This pad cushions the waist belt of a lifting-assist harness, between a thin stiffener and a mesh lining. 200 a year.

Positions run along the belt from the spine, and up from the hip axis.
- Belt outline: 891 mm long; 92 mm high at the spine, 66 mm at the hips (271 mm along), 53 mm near the tips.
- The assist pushes the pelvis forward with up to 155 N, mostly over the flat back, 184 mm wide.
- Two lumbar cushions, 60 x 62 mm with 18 mm corners, are taped to the lining there, centred 45 mm either side of the spine and 7 mm above the axis. They stand 10.5 mm proud, so the push comes through them, and they pull off to bare the screws behind.
- Four M4 screw heads, 7.6 mm across, lie at ±62 mm along, 19 mm below and 33 mm above the axis.
- At each hip, a 60 x 30 mm plate with 5 mm corners lies under four screws on a 50 x 20 mm grid, tilted 12 degrees up to the front. A post stands 59 mm ahead of the hip and 8 mm down.
- All hip hardware can move forward twice by 12 mm, falling 1.5 mm each time. It must be reachable from inside at every setting.
- Sweat, -10 to 40 °C.

The pad has to spread 155 N and still leave the screws open. The push comes through the two lumbar cushions, about 6900 mm² together, so it averages about 22.5 kPa. A soft open-cell foam would go flat under that; 9 mm of closed-cell foam that takes about 35 kPa to squeeze by a quarter does it. The foam is cut flat in one piece to the belt's outline and takes the belt's curve when it is sewn in.

Each lumbar screw gets a 12 mm hole, which clears its 7.6 mm head and lets a driver in. At the hips, separate holes for three settings would leave crumbs of foam between them. One window per side encloses every screw and the post at all settings, with a 6 mm margin. The plate's 5 mm corners are centred on its screws, so it clears the window's edge by 1 mm. At least 8 mm of foam remains above and below the window, enough to hold the pad together until a separate cushion fills the gap.

The model, in CadQuery:

```python
"""Belt pad, drawn bent as it is worn. The origin is midway between the hips, on their axis; x points to the wearer's left, y to the rear and z up."""

import math
import cadquery as cq

CLOTH_T = 0.5
BELT_X, BELT_BACK, BELT_HIP_FLAT = 183, 127, 36
BELT_FRONT_R, BELT_FRONT_TURN, BELT_TIP = 62, 65, 68
BELT_FOAM, STIFFENER_T = 9, 0.8
BELT_TOP = [(0, 54), (170, 47), (270, 33), (320, 26), (370, 16)]  # along the belt from the spine, height
BELT_BOTTOM = [(0, -38), (170, -34), (270, -33), (320, -34), (370, -37)]
BELT_TIP_R = 22
BRACKET_SCREW = (59, -8)
HIP_WINDOW_R = 6
FRAME_TILT = 12
WIDTH_STEP, WIDTH_DROP, WIDTH_SETTINGS = 12, 1.5, 3  # each hip can be set further out; its holes in the belt fall with the belt
LUMBAR_Z = 7
LUMBAR_SCREWS = (124, 52)
LUMBAR_HOLE = 12
HIP_MOUNT = (50, 20)


class Fold:
    def __init__(self, start, angle, radius):
        self.start, self.angle, self.radius = start, angle, radius
        self.length = math.radians(angle) * radius


def sin(angle):
    return math.sin(math.radians(angle))


def cos(angle):
    return math.cos(math.radians(angle))


STIFFENER_FACE = -CLOTH_T - STIFFENER_T
LOW, HIGH = STIFFENER_FACE - BELT_FOAM, STIFFENER_FACE
BELT_REAR_R = BELT_BACK - BELT_HIP_FLAT
BELT_HIP_U = BELT_X - BELT_REAR_R + math.pi / 2 * BELT_REAR_R + BELT_HIP_FLAT
BELT_QUARTER_U = BELT_HIP_U + BELT_HIP_FLAT + math.radians(BELT_FRONT_TURN) * BELT_FRONT_R
TIP_U = BELT_QUARTER_U + BELT_TIP - BELT_TIP_R
TIP_V = BELT_BOTTOM[-1][1] + BELT_TIP_R + 3


def curled(fold, share):
    """Where the flat beyond a fold lies, once that share of the fold is made."""
    turn = cq.Location((0, 0, 0), (0, 1, 0), fold.angle * share)
    return cq.Location((fold.start, 0, -fold.radius)) * turn * cq.Location((-fold.start - fold.length * share, 0, fold.radius))


# The right half of the belt. In the flat, u runs along it from the spine, v up and h out of its face.
REAR_FOLD = Fold(BELT_X - BELT_REAR_R, 90, BELT_REAR_R)
FRONT_FOLD = Fold(BELT_HIP_U + BELT_HIP_FLAT, BELT_FRONT_TURN, BELT_FRONT_R)
BACK_FLAT = cq.Location(cq.Plane(origin=(0, BELT_BACK, 0), xDir=(-1, 0, 0), normal=(0, 1, 0)))
HIP_FLAT = BACK_FLAT * curled(REAR_FOLD, 1)
TIP_FLAT = HIP_FLAT * curled(FRONT_FOLD, 1)


def place(u, v, h):
    """The place of a point of the flat."""
    flat = TIP_FLAT
    for before, fold in ((BACK_FLAT, REAR_FOLD), (HIP_FLAT, FRONT_FOLD)):
        share = (u - fold.start) / fold.length
        if share < 1:
            flat = before * curled(fold, max(share, 0))
            break
    return cq.Vector(*(flat * cq.Location((u, v, h))).toTuple()[0])


def belt_edge(half):
    """A long edge of the flat belt; its parameter is u."""
    points = [(-u, v) for u, v in half[:0:-1]] + half
    return cq.Edge.makeSpline(
        [cq.Vector(u, v, 0) for u, v in points],
        tangents=[cq.Vector(1, 0, 0)] * 2,
        parameters=[u for u, _ in points],
        scale=False,
    )


BOTTOM_EDGE = belt_edge([*BELT_BOTTOM, (TIP_U, TIP_V - BELT_TIP_R)])
TOP_EDGE = belt_edge([*BELT_TOP, (TIP_U, TIP_V + BELT_TIP_R)])


def straight(flat, start, end, tip=False):
    """A straight stretch of the pad, extruded."""
    bottom, top = BOTTOM_EDGE.trim(start, end), TOP_EDGE.trim(start, end)
    if tip:
        cap = cq.Edge.makeThreePointArc(bottom.endPoint(), cq.Vector(end + BELT_TIP_R, TIP_V, 0), top.endPoint())
    else:
        cap = cq.Edge.makeLine(bottom.endPoint(), top.endPoint())
    back = cq.Edge.makeLine(top.startPoint(), bottom.startPoint())
    face = cq.Face.makeFromWires(cq.Wire.assembleEdges([bottom, cap, top, back]))
    return cq.Solid.extrudeLinear(face, cq.Vector(0, 0, HIGH - LOW)).moved(flat * cq.Location((0, 0, LOW)))


def folded(fold):
    """A fold of the pad, lofted through its rulings."""
    steps, sections = max(4, math.ceil(fold.angle / 9), math.ceil(fold.length / 7)), []
    for k in range(steps + 1):
        u = fold.start + fold.length * k / steps
        a, b = (edge.positionAt(u, mode="parameter").y for edge in (BOTTOM_EDGE, TOP_EDGE))
        corners = [place(u, v, h) for v, h in ((a, LOW), (b, LOW), (b, HIGH), (a, HIGH))]
        sections.append(cq.Wire.makePolygon(corners, close=True))
    return cq.Solid.makeLoft(sections)


def joined(parts):
    """Solids that follow each other face to face, as one."""
    faces = [(face.Center(), face) for part in parts for face in part.Faces()]
    outer = [face for middle, face in faces if sum((middle - other).Length < 0.01 for other, _ in faces) == 1]
    return cq.Solid.makeSolid(cq.Shell.makeShell(outer))


def grid(width, height):
    return [(x * width / 2, y * height / 2) for x in (1, -1) for y in (1, -1)]


def hip_mount():
    """The four screws of a hip plate: forward from the hip axis, and up."""
    return [(x * cos(FRAME_TILT) - y * sin(FRAME_TILT), x * sin(FRAME_TILT) + y * cos(FRAME_TILT)) for x, y in grid(*HIP_MOUNT)]


def at_widths(u, v):
    """Where a screw of the hip stands at each width of the frame."""
    return [(u + k * WIDTH_STEP, v - k * WIDTH_DROP) for k in range(WIDTH_SETTINGS)]


def hip_window(margin):
    """On the right: round the backing plate, its screws and the bracket's post at all three widths."""
    front_top, _, rear_top, rear_foot = [at_widths(*at) for at in hip_mount()]
    corners = [rear_top[0], rear_foot[0], rear_foot[-1], at_widths(*BRACKET_SCREW)[-1], front_top[-1], front_top[0]]
    return cq.Workplane("XY").polyline([(BELT_HIP_U + u, v) for u, v in corners]).close().offset2D(margin)


def window_knife(window):
    """The walls of a window, square to the face of the bent pad."""
    def rim(edge, height):
        return cq.Edge.makeSpline([place(at.x, at.y, height) for at in edge.positions([k / 12 for k in range(13)])])

    return cq.Shell.makeShell([cq.Face.makeRuledSurface(rim(edge, LOW - 1), rim(edge, HIGH + 1)) for edge in window.edges().vals()])


right = [
    folded(REAR_FOLD),
    straight(HIP_FLAT, REAR_FOLD.start + REAR_FOLD.length, FRONT_FOLD.start),
    folded(FRONT_FOLD),
    straight(TIP_FLAT, BELT_QUARTER_U, TIP_U, tip=True),
]
left = [part.mirror("YZ") for part in right]
pad = joined([straight(BACK_FLAT, -REAR_FOLD.start, REAR_FOLD.start), *right, *left])

# The hip cushions fill its two windows. With them pulled off, every screw of the hip lies open at every width.
knife = window_knife(hip_window(HIP_WINDOW_R))
pad = max(pad.split(knife, knife.mirror("YZ")).Solids(), key=lambda part: part.Volume())

lumbar_holes = (
    cq.Workplane("XZ", origin=(0, BELT_BACK, LUMBAR_Z))
    .rarray(*LUMBAR_SCREWS, 2, 2)
    .circle(LUMBAR_HOLE / 2)
    .extrude(2 * BELT_FOAM)
)

result = cq.Workplane(obj=pad).cut(lumbar_holes, clean=False)
```
